This tube links a side flange to the wall of an ultra-high-vacuum growth chamber. Measure from the chamber's upright axis.

- Chamber wall: 304L stainless steel, inside radius 181 mm, outside radius 185 mm, with a radial hole of 65.1 mm for the tube.
- Flange: 304L, sealing face at 250 mm. A socket of 65.1 mm in its back ends at 244 mm, and a 61 mm bore runs on to the face.
- Inside the chamber, a cold sleeve begins at 166 mm. The tube must stay clear of it.
- A shutter blade 46 mm wide passes through.

Both joints must be permanent and leak-tight, and the wall joint is made from inside the chamber. Air presses from outside at 1 bar, a shutter drive loads the tube with up to 400 N along its axis, and everything is baked at 150 °C. We need 70 a year.

Both neighbours are 304L and the joints are permanent, so this is a 304L tube, TIG-welded at both ends. An outside diameter of 65 mm slips into both holes with 0.1 mm to spare. A 2 mm wall continues the flange's 61 mm bore without a step and lets the blade through. The 400 N spread over π × 63 × 2 = 396 mm² is only 1 MPa.

The inner end could be shaped to the chamber's curve, but a square saw cut will do. At the tube's sides, 32.5 mm off its centreline, the chamber's bore lies at √(181² − 32.5²) = 178 mm. An end at 177 mm therefore comes through the wall all round, by 1 mm at the sides and 4 mm at top and bottom, where the inside weld can reach it. It stays 11 mm from the cold sleeve. From 244 to 177 mm, the tube is 67 mm long.

The part in FreeCAD (millimetres):

```python
"""Shutter port tube."""

import FreeCAD as App
import Part
from FreeCAD import Vector

TUBE, BORE = 65, 61
TUBE_SEAT = 6  # a tube ends this far behind its flange's face
SHUTTER_FACE = 250
TUBE_START = 177


def ring(outer, inner, length):
    """A plain ring, tube or (with no bore) rod, along z from 0."""
    part = Part.makeCylinder(outer / 2, length)
    if inner:
        part = part.cut(Part.makeCylinder(inner / 2, length))
    return part


def port_tube(length):
    """From the flange's seat, on z = 0, to the wall."""
    return ring(TUBE, BORE, length)


def make_shutter_port_tube():
    return port_tube(SHUTTER_FACE - TUBE_SEAT - TUBE_START)


result = make_shutter_port_tube()
Part.show(result)
```
